Three distance pieces hold the end plate of a spring-applied brake off the face of its magnet; 7,500 are needed a year. Between plate and magnet lie an armature, 4.8 mm thick, and a friction disc, 6.0 mm thick and 90 mm in diameter, and the armature must be free to move 0.2 mm. The pieces stand on a 102 mm circle, inside an outline of 112 mm, each round an M4 screw that clamps the plate. The armature will be slotted to slide along them and leans on them with half of the brake's 13.3 N m. The space is dry.

Length is what counts here, because it sets the brake's air gap: 4.8 + 6.0 + 0.2 = 11.0 mm. An error goes straight into a 0.2 mm stroke, so the end faces are held within 0.02 mm.

The side load is small: 6.65 N m / 51 mm / 3 = 43 N on each piece. An outside of 8 mm leaves 2 mm to the friction disc and 1 mm to the outline. The bore is 4.2 mm, close on the screw, so the piece can hardly shift, and the 1.9 mm wall takes the clamping force.

It is a plain ring, so I drill, turn and part it from free-cutting bar. Parting alone doesn't hold 0.02 mm, nor does it chamfer the bore's far edge, so the parted end is then faced to length and chamfered in a second chucking. Chamfers of 0.3 mm keep burrs off the two faces that set the gap.

The model, in build123d:

```python
"""Brake spacer."""

from build123d import *

BRAKE_GAP = 0.2
ARMATURE_T = 4.8
LINING_T = 6
POST_D = 8
POST_L = BRAKE_GAP + ARMATURE_T + LINING_T


def outline(points, plane=Plane.XY):
    """A closed outline through (x, y) or (x, y, corner)."""
    with BuildSketch(plane) as sketch:
        turn = sum(a[0] * b[1] - a[1] * b[0] for a, b in zip(points, points[1:] + points[:1]))
        Polygon(*[p[:2] for p in (points if turn > 0 else points[::-1])], align=None)
        for x, y, corner in (p for p in points if len(p) > 2):
            vertex = sketch.vertices().sort_by_distance((x, y))[0]
            fillet(vertex, corner) if corner > 0 else chamfer(vertex, -corner)
    return sketch.sketch


def section(points):
    """Half the section of a turned shape, from (diameter, z, corner)."""
    return outline([(d / 2, *rest) for d, *rest in points], Plane.XZ)


def sleeve(bore, outside, length, edge=0.0):
    """The section of a plain ring that stands on z = 0."""
    corner = (-edge,) if edge else ()
    return section([(bore, 0, *corner), (outside, 0, *corner), (outside, length, *corner), (bore, length, *corner)])


BRAKE_SPACER = (4.2, POST_D, POST_L, 0.3)


def turned_ring(bore, outside, length, edge=0.0):
    with BuildPart() as ring:
        revolve(sleeve(bore, outside, length, edge) if bore else
                section([(0, 0), (outside, 0, -edge), (outside, length, -edge), (0, length)]), Axis.Z)
    return ring.part


result = turned_ring(*BRAKE_SPACER)
```
